In a servo's gear train, a steel pinion has to be driven by a smaller one 5.8 mm to its side that sits lower down. The small driver has 11 teeth of module 0.2, shifted +0.4; this piece meets it and should slow it about 4.3 times. Heights count from the lowest level this piece may reach: a fixed tower, 3.0 mm across, fills the axis up to 2.05 mm, and the driven pinion begins at 2.1 mm with a toothed spigot 4.23 mm across and 1.4 mm long. The driver's teeth end at 1.7 mm; from 1.75 mm up, another gear 4.4 mm across turns on the same axis. Stall torque is 34 mN m and speed 2,250 rpm, in grease. The shop's finest hob is module 0.3. Make 20,000 a year.

The teeth must be low and the pinion's seat high, with a tower between them, so the wheel becomes a hollow hat.

At module 0.2 and 5.8 mm, 47 teeth with a shift of -0.4 give 4.27:1. Stall puts 34 / 4.7 = 7 N on the 0.8 mm rim, about 117 MPa at the root, which brass bears. The teeth are too fine to hob, so I start from drawn pinion rod, turn the hub down and hollow it from below.

The 5.0 mm hollow clears the tower by 1 mm all round and ends at 2.1 mm, level with the pinion's end. Above it, a 4.2 mm bore presses on the spigot by 0.03 mm, inside a 1.0 mm wall; the soft brass beds down on the spigot's teeth. The hub is 6.2 mm across and stays 0.5 mm clear of the gear beside it. A 0.4 mm fillet joins hub and rim.

CAD program (build123d, mm):

```python
"""Wheel A. A hollow hat: it sits over the fixed tower and carries the driven pinion above it."""

import math
from typing import NamedTuple
from build123d import *

class Gear(NamedTuple):
    """Involute spur teeth."""
    module: float
    teeth: int
    shift: float = 0
    thinning: float = 0.01  # off each tooth, for backlash
    pressure_angle: float = 20

    @property
    def tip_d(self):
        return self.module * (self.teeth + 2 + 2 * self.shift)

    @property
    def root_d(self):
        return self.module * (self.teeth - 2.5 + 2 * self.shift)

    @property
    def base_d(self):
        return self.module * self.teeth * math.cos(math.radians(self.pressure_angle))


def polar(centre, radius, angle):
    return (centre[0] + radius * math.cos(math.radians(angle)), centre[1] + radius * math.sin(math.radians(angle)))


WHEEL_A = Gear(0.2, 47, -0.4, thinning=0.02)
TOOTH_CHAMFER = 0.1
WHEEL_A_H = 0.8
HUB_A_D, HUB_A_H, HUB_A_FILLET, HUB_A_CHAMFER = 6.2, 3.5, 0.4, 0.2
HOLLOW_A_D, HOLLOW_A_H, WHEEL_A_BORE = 5.0, 2.1, 4.2


def level(z):
    return Plane.XY.offset(z)


def half_section(points):
    """A turned piece's half section from (diameter, height) corners."""
    with BuildSketch(Plane.XZ) as section:
        with BuildLine():
            Polyline([(d / 2, z) for d, z in points], close=True)
        make_face()
    return section.sketch


def half_gap(gear, radius):
    """Half the angle between two teeth at this radius; flanks are radial inside the base circle."""
    alpha = math.radians(gear.pressure_angle)
    phi = math.acos(min(gear.base_d / 2 / radius, 1))
    half_tooth = (math.pi / 2 + 2 * gear.shift * math.tan(alpha) - gear.thinning / gear.module) / gear.teeth
    return math.degrees(math.pi / gear.teeth - half_tooth - (math.tan(alpha) - alpha) + (math.tan(phi) - phi))


def tooth_gaps(gear, z=0, phase=0):
    """All gaps of a gear; a tooth stands at phase degrees from +X."""
    root_r, start_r, out_r = gear.root_d / 2, max(gear.base_d, gear.root_d) / 2, gear.tip_d / 2 + 0.02
    radii = [start_r + (out_r - start_r) * (k / 5) ** 1.5 for k in range(6)]
    foot, *flank = [polar((0, 0), r, half_gap(gear, r)) for r in (root_r, *radii)]
    x, y = flank[-1]
    with BuildSketch() as gap:
        with BuildLine():
            Spline(flank)
            if start_r > root_r:
                Line(foot, flank[0])
            Line((x, y), (x + gear.module, y))
            mirror(about=Plane.XZ)
            Line((x + gear.module, y), (x + gear.module, -y))
            Line(foot, (foot[0], -foot[1]))
        make_face()
    with BuildSketch(level(z)) as gaps:
        with PolarLocations(0, gear.teeth, phase + 180 / gear.teeth):
            add(gap.sketch)
    return gaps.sketch


c, d = TOOTH_CHAMFER, WHEEL_A.tip_d
with BuildPart() as part:
    revolve(half_section([
        (HOLLOW_A_D, 0), (d - 2 * c, 0), (d, c), (d, WHEEL_A_H - c), (d - 2 * c, WHEEL_A_H), (HUB_A_D, WHEEL_A_H),
        (HUB_A_D, HUB_A_H - HUB_A_CHAMFER), (HUB_A_D - 2 * HUB_A_CHAMFER, HUB_A_H), (WHEEL_A_BORE + 2 * c, HUB_A_H),
        (WHEEL_A_BORE, HUB_A_H - c), (WHEEL_A_BORE, HOLLOW_A_H), (HOLLOW_A_D, HOLLOW_A_H)]), Axis.Z)
    hub_foot = part.edges().filter_by(GeomType.CIRCLE).filter_by_position(Axis.Z, WHEEL_A_H - 0.01, WHEEL_A_H + 0.01).sort_by(SortBy.RADIUS)[0]
    fillet(hub_foot, HUB_A_FILLET)
    extrude(tooth_gaps(WHEEL_A), WHEEL_A_H, mode=Mode.SUBTRACT)

result = part.part
```
